- Covers the mouth of a wall socket against splashes, and holds the plug in when it is lowered on to it.
- Datum: socket axis and mouth plane; hinge side up; left and right as seen from behind.
- Rim: 66.3 mm across, widening to 71 mm at 6 mm behind; a keyway bulge at the bottom reaches radius 41 mm. A 3 mm foam ring, 63 mm inside, lies between rim and lid.
- Inside the mouth: a ring gap 45 mm deep round the contact carrier, from 52.5 to 65.2 mm across at the mouth.
- Hinge axis: 45.3 mm up, 22.9 mm behind the mouth, between cheeks 28.4 mm apart. The pin is 10.4 mm thick from the left cheek to 10.6 mm left of centre, then 6.1 mm.
- A closing spring round the pin, its coil 9.8 mm outside and 22.5 mm long, presses a 13.5 mm leg on the lid: 126 N mm shut, 383 N mm open. Its other leg, of the same 1.4 mm wire, passes the pin's thick part in a groove and runs back and down to the housing, 13.35 mm left of centre.
- Open stop: a housing edge 11 mm behind the hinge axis and 1.3 mm above it. Opening of 100° or more; 10 N to lift; 30 N at the lifting edge when open.
- Plug's lug: about 53 mm ahead of the mouth, 35 mm up.
- Flame-retardant; 50,000 yearly.

The lid is a skirted cap on a stiff arm, injection moulded in flame-retardant PA6. Side slides form the arm's flanks and bores.

The skirt reaches 6 mm behind the rim, or 4 mm under the arm, to shed water, and bulges over the keyway. The plate is 2.8 mm thick.

The finger tab ends 91 mm below the hinge, so the spring needs only 383 / 91 = 4.2 N at full opening. The same lever turns 30 N into 2,740 N mm at the stop. The arm therefore has 3 mm side walls, and the skirt thickens inward beside it. The corner where they meet is sharp and needs a load test.

The 13.4 mm knuckle is hollow and open at the left, so the spring slides in from one end. A ledge carries its leg. The wide bore runs on the thick part of the pin, and a 6.3 mm bore at the right runs on the thin part.

A tapered hook, 24 mm wide, stands 7.5 mm past the skirt to catch the plug's lug.

The model, in CadQuery:

```python
"""Lid. Y runs forward along the socket axis, with the mouth plane at y = 71.5; Z is up and X to the right."""

from math import cos, radians, sin, tan
import cadquery as cq

DRAFT = 0.6
SLOPE = tan(radians(DRAFT))
WALL, SEAM_H = 2.0, 0.1
MOUTH_Y = 71.5
HINGE_Y, HINGE_Z = 48.6, 45.3
WINDOW_X = 14.1
HINGE_PIN_D = 6.1
HINGE_PLAY = 0.2
THRUST_X = 13.9  # a ring on each end of the knuckle
LID_R, LID_Y, SKIRT_Y, SKIRT_WALL, LID_ROUND = 37.6, 76.5, 65.5, 1.4, 0.5
HOOD_W, HOOD_R = 15.0, 42.0  # inside the skirt, over the keyway
NOTCH_X, NOTCH_Y, NOTCH_ROUND = 16.0, 67.5, 1.2
SWELL_R, SWELL_DROP, ARM_WALL = 36.8, 1.6, 3.0  # the skirt thickens inward toward the arm, which bends it at the open stop
ARM_X, KNUCKLE_R, RIB_W, RIB_FALL, DECK_Z = 13.7, 6.7, 4.5, 16.5, 36.2
ARM_Z = HINGE_Z - KNUCKLE_R - 0.3
LEG_GAP_X = -12.4  # the knuckle's left end behind its crest
TAB_R, TAB_W, TAB_Y, TAB_T = 46.0, 26.0, 66.2, 2.4
HOOK_R, HOOK_W, HOOK_ROOT, HOOK_TIP, HOOK_L = 31.2, 24.0, 3.2, 1.5, 16.5
GASKET_T = 3.0
GASKET_SQUEEZE = 0.8
GASKET_Y = MOUTH_Y + GASKET_T - GASKET_SQUEEZE
WIRE_D = 1.4
COIL_R = 4.2
LID_LEG = 13.5
SPRING_ROOM_R, SPRING_ROOM_X = 5.05, 12.1


def peg(d, start, end, draft=DRAFT):
    """A round boss or core pin along the axis, d across at its start."""
    length = abs(end - start)
    cone = cq.Solid.makeCone(
        d / 2, d / 2 - length * tan(radians(draft)), length,
        cq.Vector(0, start, 0), cq.Vector(0, end - start, 0),
    )
    return cq.Workplane(obj=cone)


def off_hinge(r, angle):
    """y and z at a distance from the hinge; the angle runs from +Y toward +Z."""
    return HINGE_Y + r * cos(radians(angle)), HINGE_Z + r * sin(radians(angle))


def lobe(width, r, corner, start, end, draft):
    """A rounded tongue that reaches down to r below the axis; it shrinks toward the end."""
    plane = cq.Plane(origin=(0, start, 8 - r), xDir=(0, 0, 1), normal=(0, end - start, 0))
    outline = cq.Sketch().rect(16, width).vertices().fillet(corner)
    return cq.Workplane(plane).placeSketch(outline).extrude(abs(end - start), taper=draft)


def grown(points, by):
    """The corners of an anticlockwise polygon after each side has moved out."""
    corners = []
    for i, (x, y) in enumerate(points):
        x0, y0 = points[i - 1]
        x1, y1 = points[(i + 1) % len(points)]
        a = cq.Vector(y - y0, x0 - x, 0).normalized()
        b = cq.Vector(y1 - y, x - x1, 0).normalized()
        shift = (a + b) * (by / (1 + a.dot(b)))
        corners.append((x + shift.x, y + shift.y))
    return corners


def knuckle_room():
    """The room for coil and journal, a wedge whose floor carries the spring's leg, and the pin's bore; open to the left."""
    ledge = -COIL_R - WIRE_D / 2
    roof, end = ledge + WIRE_D + 0.3, LID_LEG + 0.5
    length = SPRING_ROOM_X + WINDOW_X
    growth = length * SLOPE
    coil = cq.Solid.makeCone(
        SPRING_ROOM_R, SPRING_ROOM_R + growth, length,
        cq.Vector(SPRING_ROOM_X, HINGE_Y, HINGE_Z), cq.Vector(-1, 0, 0),
    )
    outline = [(0, ledge), (end, ledge), (end, roof), (6.8, 0.5), (6.2, roof), (0, roof)]
    wires = [
        cq.Wire.makePolygon([cq.Vector(x, HINGE_Y + y, HINGE_Z + z) for y, z in points], close=True)
        for x, points in [(SPRING_ROOM_X, outline), (-WINDOW_X, grown(outline, growth))]
    ]
    wedge = cq.Workplane(obj=cq.Solid.makeLoft(wires, True))
    # The other leg leaves by this gap, whose lower end keeps it wound until the lid is fitted
    gap = (
        cq.Workplane("XY")
        .box(4, 2 * KNUCKLE_R, 2 * KNUCKLE_R + 2, centered=(False, False, True))
        .translate((-4, -2 * KNUCKLE_R, 0))
        .rotate((0, 0, 0), (1, 0, 0), 6)
        .translate((LEG_GAP_X, HINGE_Y + 1.2, HINGE_Z))
    )
    r = (HINGE_PIN_D + HINGE_PLAY) / 2
    bore = (
        cq.Workplane("XY", origin=(0, HINGE_Y, HINGE_Z))
        .polyline([(SPRING_ROOM_X, 0), (THRUST_X, 0), (THRUST_X, r), (SPRING_ROOM_X + 0.2, r), (SPRING_ROOM_X, r + 0.2)])
        .close()
        .revolve(360, (0, 0, 0), (1, 0, 0))
    )
    return cq.Workplane(obj=coil).union(wedge).union(gap).union(bore)


def lid_arm():
    """Knuckle, deck and two ribs."""
    crest = off_hinge(KNUCKLE_R, 90 - RIB_FALL)
    nose = LID_Y - 0.8, crest[1] - (LID_Y - 0.8 - crest[0]) * tan(radians(RIB_FALL))
    foot = off_hinge(KNUCKLE_R, 270)
    arm = (
        cq.Workplane("YZ", origin=(-ARM_X, 0, 0))
        .moveTo(*foot)
        .lineTo(NOTCH_Y, ARM_Z)
        .lineTo(NOTCH_Y, 33)
        .lineTo(LID_Y - 0.2, 33)
        .lineTo(*nose)
        .lineTo(*crest)
        .threePointArc(off_hinge(KNUCKLE_R, 180 - RIB_FALL / 2), foot)
        .close()
        .extrude(2 * ARM_X)
        .edges(cq.selectors.NearestToPointSelector((0, *nose)))
        .fillet(2.0)
    )
    half = ARM_X - RIB_W
    trough = (
        cq.Sketch()
        .polygon([(-half, 0), (half, 0), (half + 0.6, 20), (-half - 0.6, 20), (-half, 0)])
        .vertices("<Y")
        .fillet(1.2)
    )
    deck = cq.Plane(origin=(0, *crest), xDir=(1, 0, 0), normal=(0, crest[0] - LID_Y, crest[1] - DECK_Z))
    arm = arm.cut(cq.Workplane(deck).placeSketch(trough).extrude(-40))
    inner = [arm.edges(cq.selectors.NearestToPointSelector((x, *nose))).val() for x in (half, -half)]
    arm = arm.newObject(inner).fillet(0.9)
    return (
        arm.edges()
        .filter(lambda e: abs(e.Center().x) > ARM_X - 0.01)
        .filter(lambda e: e.Center().z > HINGE_Z - 3 or e.Center().y > nose[0] - 1)
        .fillet(0.9)
    )


def arm_step(side):
    """Behind the skirt each side of the arm steps in a little."""
    return cq.Workplane("XY").box(0.3, 30, 16).translate((side * ARM_X, NOTCH_Y - 0.7 - 15, HINGE_Z))


def skirt_room():
    """The inside of the cap, and the notch in its skirt under the arm."""
    room = peg(2 * (LID_R - SKIRT_WALL), SKIRT_Y, GASKET_Y, 3).union(lobe(HOOD_W, HOOD_R, 2, SKIRT_Y, GASKET_Y, 3))
    swell = (  # the swell follows the rim's taper and clears the gasket
        cq.Workplane("XY", origin=(0, 0, -SWELL_DROP))
        .polyline([(SWELL_R, NOTCH_Y), (LID_R + SWELL_DROP, NOTCH_Y), (LID_R + SWELL_DROP, GASKET_Y),
                   (SWELL_R - 0.5, GASKET_Y), (SWELL_R - 0.4, NOTCH_Y + 1)])
        .close()
        .revolve(180, (0, 0, 0), (0, -1, 0))
    )
    notch = (
        cq.Workplane("XY")
        .box(2 * NOTCH_X, 4, 10)
        .edges("|Z")
        .fillet(NOTCH_ROUND)
        .translate((0, NOTCH_Y - 2, ARM_Z - 0.2 - 5))
    )
    hollow = (  # hollow under the deck
        cq.Workplane("YZ", origin=(ARM_WALL - ARM_X, 0, 0))
        .polyline([(NOTCH_Y, 30), (GASKET_Y, 30), (GASKET_Y, DECK_Z - 0.8), (NOTCH_Y + 2, ARM_Z - 0.3), (NOTCH_Y, ARM_Z - 0.2)])
        .close()
        .extrude(2 * (ARM_X - ARM_WALL))
    )
    return room.cut(swell).union(notch).union(hollow)


def lid_hook():
    """It stands out past the skirt and drops behind the plug's lug; its taper lets it swing clear of the carrier."""
    root, tip = LID_Y - WALL, LID_Y - WALL - HOOK_L
    return (
        cq.Workplane("XY")
        .polyline([(HOOK_R, root), (HOOK_R - HOOK_ROOT, root), (HOOK_R - HOOK_TIP, tip), (HOOK_R - HOOK_L * SLOPE, tip)])
        .close()
        .revolve(360, (0, 0, 0), (0, 1, 0))
        .intersect(lobe(HOOK_W, LID_R, 1, root, tip, 1.5))
    )


lid = peg(2 * LID_R, SKIRT_Y, LID_Y, 1.2).edges("%CIRCLE").fillet(LID_ROUND)
# the deck runs out through the cap's rim
lid = lid.cut(cq.Workplane("XY").box(2 * (ARM_X - WALL), 6, 4).translate((0, LID_Y, DECK_Z + 1)))
lid = (
    lid.union(lid_arm())
    .union(lobe(HOOD_W + 3.4, HOOD_R + 1.7, 3.5, TAB_Y, LID_Y - 0.7, 1.2))
    .union(lobe(TAB_W, TAB_R, 4, TAB_Y, TAB_Y + TAB_T, 1.5))
    .cut(arm_step(1))
    .cut(arm_step(-1))
)
for side, r in [(1, KNUCKLE_R - 1.5), (-1, KNUCKLE_R - 0.2)]:
    lid = lid.union(cq.Workplane("YZ", origin=(side * THRUST_X, HINGE_Y, HINGE_Z)).circle(r).extrude(-side))

# The fine ridge where two parts of the mould meet
seam = (
    cq.Workplane("YZ", origin=(-ARM_X, HINGE_Y, HINGE_Z + KNUCKLE_R - 2 * SEAM_H))
    .polygon(4, 6 * SEAM_H)
    .extrude(2 * ARM_X - 1)
)
lid = lid.union(seam).cut(skirt_room()).cut(knuckle_room()).union(lid_hook())

result = lid
```
